Two upper and two lower skin panels of a small aircraft's hull meet 1,840 mm from the nose, and a cross frame must back that joint. The upper two are bonded to it; the lower two are screwed to tabs along the waist, and must come off. The frame also props the pilot's reclined seat. The hull there is about 454 mm in half width, 402 mm high and 274 mm deep about its waist, with a 3 mm skin. The seat is 380 mm wide. A board bonded under its back, 160 mm wide and sloping at 29°, comes down on this frame 138 mm below the waist, and a hard landing puts about 1.7 kN there.

Keel beams of 24 × 80 mm run through, centred 217 mm out and 50 mm down. Latch rails 9 mm thick end here at 430 mm out, with tenons from 28 to 56 mm up, under a sill frame at 81 mm. Cables pass 226 mm out and 118 mm down. Twelve a year.

The seat sets this shape. Its back passes through the frame, so I cut an opening 384 mm wide, 2 mm clear each side, down to 3 mm under the board. The frame becomes a deep U whose floor is the seat's prop.

Below that edge a strip 44 mm high remains over a 240 × 40 mm window. Treated as held at both ends, it sees 1,700 N × 240 mm / 8 = 51 N·m. Over 2,880 mm³ that is 18 MPa, which 9 mm plywood should take.

The board's slope must not bear on the strip itself. It would touch only the front edge, and without friction push aft with 1,700 N × tan 29° = 940 N, or 28 N·m. Over 591 mm³ that way, this would add 48 MPa: 66 MPa in all, against about 45 MPa for birch plywood. So I ask the seat's designer to glue a hardwood wedge under the board before the seat goes in: 160 mm long, 9 mm deep and rising from 3 to 8 mm toward the tail, with PTFE tape on its underside included. It stands level on the strip, and its 3 mm front keeps the board off the edge even if the seat sits a little aft. The load then goes down, and only friction pushes aft: at a coefficient of 0.1 that is 170 N, or 5 N·m, and adds 9 MPa. That makes 27 MPa in all; a load test must confirm it.

Plywood also gives the two upper skins a 9 mm edge to bond to, half each, along the horns. The lower two only lie against the frame, and get no glue. It is laser cut, with slots for the keel beams 0.2 mm clear a side, slots for the rail tenons, and cable windows of 44 × 34 mm. Side horns, 55 mm wide at the waist and 45 mm at the top, rise to the sill frame. A 100 mm hole each side saves weight.

The part in CadQuery (millimetres):

```python
"""Seat bulkhead, drawn flat: x runs across the hull, y up from its waist, and z forward from the frame's aft face."""

from functools import cache
from math import cos, hypot, radians, sqrt, tan
import cadquery as cq

LENGTH = 4200
AXIS_DROP = 50  # middle of the keel beams below the waist
BOND = 0.1
HULL = [(0, 0, 0, 0), (60, 82, 68, 52), (200, 158, 143, 98), (400, 230, 208, 142), (800, 338, 297, 204),
        (1300, 420, 370, 250), (1900, 455, 403, 275), (2400, 441, 388, 263), (2900, 368, 322, 213),
        (3300, 260, 232, 153), (3750, 136, 120, 85), (LENGTH, 22, 20, 18)]
SKIN = 3
SILL = 85
SILL_FRAME = (-4, 3, 0, 25)
SHELL_EDGE = SILL_FRAME[0] - BOND
LATCH_Y = 1500
RAIL_X = 409.5
RAIL_SLANT = 3.5
RAIL_TENON = (28, 56)
KEEL_WIDTH = 24
KEEL_HEIGHT = 80
KEEL_IN = 205
KEEL_X = KEEL_IN + KEEL_WIDTH / 2
PLY = 9
SEAT_BULKHEAD = 1840
HORN = 55  # the three forward bulkheads rise this wide beside the skin, and carry the sill
LANE = (226, -118, 44, 34)  # the cables run fore and aft under the keel beams, through windows of this place and size
SHEET = 2
SEAT_HALF = 190
RECLINE = 29
WEDGE = 3  # front height of the wedge under the back board, which stands level on this frame
SEAT_FLOOR = -224
SEAT_HEEL = 1660


@cache
def hull_curves():
    """Natural cubic splines through the hull's rows, over the root of the station, which rounds the nose."""
    knots = [sqrt(row[0]) for row in HULL]
    step = [b - a for a, b in zip(knots, knots[1:])]
    curves = []
    for column in (1, 2, 3):
        value, bend = [row[column] for row in HULL], [0.0] * len(HULL)
        for _ in range(40):
            for i in range(1, len(HULL) - 1):
                turn = (value[i + 1] - value[i]) / step[i] - (value[i] - value[i - 1]) / step[i - 1]
                bend[i] = (6 * turn - step[i - 1] * bend[i - 1] - step[i] * bend[i + 1]) / (2 * (step[i - 1] + step[i]))
        curves.append((value, bend))
    return knots, curves


def girth(y, wall=0.0):
    """Half width, height and depth of the hull at a station, that far inside its skin."""
    if wall:
        return [v - wall * hypot(1, (q - p) / 0.2) for v, p, q in zip(girth(y), girth(y - 0.1), girth(y + 0.1))]
    knots, curves = hull_curves()
    i = min(sum(k <= sqrt(y) for k in knots), len(knots) - 1) - 1
    step = knots[i + 1] - knots[i]
    t = (sqrt(y) - knots[i]) / step
    return [(1 - t) * v[i] + t * v[i + 1] + step**2 / 6 * (((1 - t) ** 3 - 1 + t) * m[i] + (t**3 - t) * m[i + 1]) for v, m in curves]


def rail_x(y):
    return RAIL_X + (y - LATCH_Y) * tan(radians(RAIL_SLANT))


def both_sides(points):
    return [(side * x, y) for x, y in points for side in (-1, 1)]


SEAT_REST = SEAT_FLOOR + (SEAT_BULKHEAD - PLY / 2 - SEAT_HEEL) * tan(radians(RECLINE)) - (SHEET / 2 + PLY) / cos(radians(RECLINE)) - WEDGE - 0.05  # under the back board's wedge
TOP = 10
WINDOWS = [(0, SEAT_REST + 150, 2 * SEAT_HALF + 4, 300, 2), (0, -205, 240, 40, 12), (*LANE, 12), (-LANE[0], *LANE[1:], 12)]


def window(x, y, width, height, radius):
    return (
        cq.Workplane("XY")
        .box(width, height, PLY, centered=(True, True, False))
        .edges("|Z")
        .fillet(radius)
        .translate((x, y, 0))
    )


# Its edge clears the tapering skin by the bond line, at the narrower face.
half, high, deep = (
    min(pair)
    for pair in zip(girth(SEAT_BULKHEAD - PLY / 2, SKIN + BOND), girth(SEAT_BULKHEAD + PLY / 2, SKIN + BOND))
)

result = (
    cq.Workplane("XY")
    .moveTo(half, 0)
    .ellipseArc(half, high, 0, 180)
    .ellipseArc(half, deep, 180, 360)
    .close()
    .extrude(PLY)
    .cut(window(0, TOP + 250, 2 * round(half - HORN), 500, 12))
    .cut(cq.Workplane("XY").box(1000, 500, PLY, centered=(True, False, False)).translate((0, SILL + SHELL_EDGE, 0)))
)

result = (
    result.pushPoints(both_sides([(rail_x(SEAT_BULKHEAD), sum(RAIL_TENON) / 2)]))
    .rect(PLY + 0.8, RAIL_TENON[1] - RAIL_TENON[0] + 0.2)
    .cutBlind(PLY)
    .pushPoints(both_sides([(KEEL_X, -AXIS_DROP)]))
    .rect(KEEL_WIDTH + 0.4, KEEL_HEIGHT + 0.4)
    .cutBlind(PLY)
    .pushPoints(both_sides([(325, -90)]))
    .circle(100 / 2)
    .cutBlind(PLY)
)

for place in WINDOWS:
    result = result.cut(window(*place))
```
